This arm joins a swivel castor to the front of a rocker that also carries a drive wheel. Measure x forward from the wheel axle and y outward from the rocker's middle plane.

- Rocker: 25 wide, with a flat seat on top that ends at x 170; M8 threads at x 130 and 158.
- Castor: swivel axis at x 270, y 30.5. Its 60 by 60 plate, with M6 clearance holes on 48 by 48, lies level with the rocker's seat, below the arm.
- A bulkhead at x 198 to 200 has an opening 31 wide and 32 high for the arm, centred at y 0 and 7.5 above the seat.
- The rocker swings 3.2° each way about a pivot at x 110, 25 below the seat.

The castor presses up with 210 N in a brake stop, up to 20 from its swivel axis. Left and right sides are mirrored. 600 a year.

Seat and castor plate are level, so the arm can be flat: 15 mm 6061-T6 plate, laser cut, with the screw holes drilled and tapped in a jig. A flat part also serves both sides when turned over, since every hole goes through.

The neck stays 25 mm wide until it has passed the bulkhead and only widens to the castor pad from x 203, where the 8 mm fillet begins. At the bulkhead the swing moves it 90 × tan 3.2° = 5 mm each way, so 15 mm of thickness needs 25 of the opening's 32 mm.

With the castor's contact at its farthest, x 290, the arm carries 210 N × 132 mm = 28 Nm at the front M8 screw. Less the 9 mm hole, 16 by 15 mm remain there, which gives 46 MPa in bending. The thickness also gives the castor's M6 screws more than two diameters of thread. The pad is 66 mm long, 3 mm more than the castor plate at each end, and has a 36 mm hole in its middle.

The model, in CadQuery:

```python
"""Castor arm. The rocker's front half, turned over for the right side; x leads forward from the axle, y outward from the arm."""

import cadquery as cq

CASTOR_X, CASTOR_Y = 270, 183  # from the axle and from the middle of the vehicle
CASTOR_HOLES = 48
CLEAR = {3: 3.4, 4: 4.5, 5: 5.5, 6: 6.6, 8: 9}
GEARBOX_Y = 140
ARM_T = 25
ARM_Y = GEARBOX_Y + ARM_T / 2
ARM_SCREWS = (130, 158)
CASTOR_ARM_T, CASTOR_NECK, CASTOR_PAD, CASTOR_RELIEF = 15, (116, 208), 66, 36
SIDES = (1, -1)  # left and right, or front and rear


def corners(size):
    return [(a * size[0] / 2, b * size[1] / 2) for a in SIDES for b in SIDES]


CASTOR_TAPS = [(CASTOR_X + x, CASTOR_Y - ARM_Y + y) for x, y in corners((CASTOR_HOLES, CASTOR_HOLES))]

(root, neck), half, pad, y = CASTOR_NECK, ARM_T / 2, CASTOR_PAD / 2, CASTOR_Y - ARM_Y
outline = [
    (root, -half),
    (CASTOR_X - pad, -half),
    (CASTOR_X + pad, y - pad),
    (CASTOR_X + pad, y + pad),
    (CASTOR_X - pad, y + pad),
    (neck, half),
    (root, half),
]
arm = (
    cq.Workplane("XY")
    .polyline(outline)
    .close()
    .extrude(CASTOR_ARM_T)
    .edges("|Z")
    .fillet(8)
    .faces(">Z")
    .workplane(origin=(0, 0, 0))
    .pushPoints([(CASTOR_X, y)])
    .hole(CASTOR_RELIEF)
    .pushPoints([(x, 0) for x in ARM_SCREWS])
    .hole(CLEAR[8])
    .pushPoints(CASTOR_TAPS)
    .hole(6)  # tapped M6
)

result = arm
```
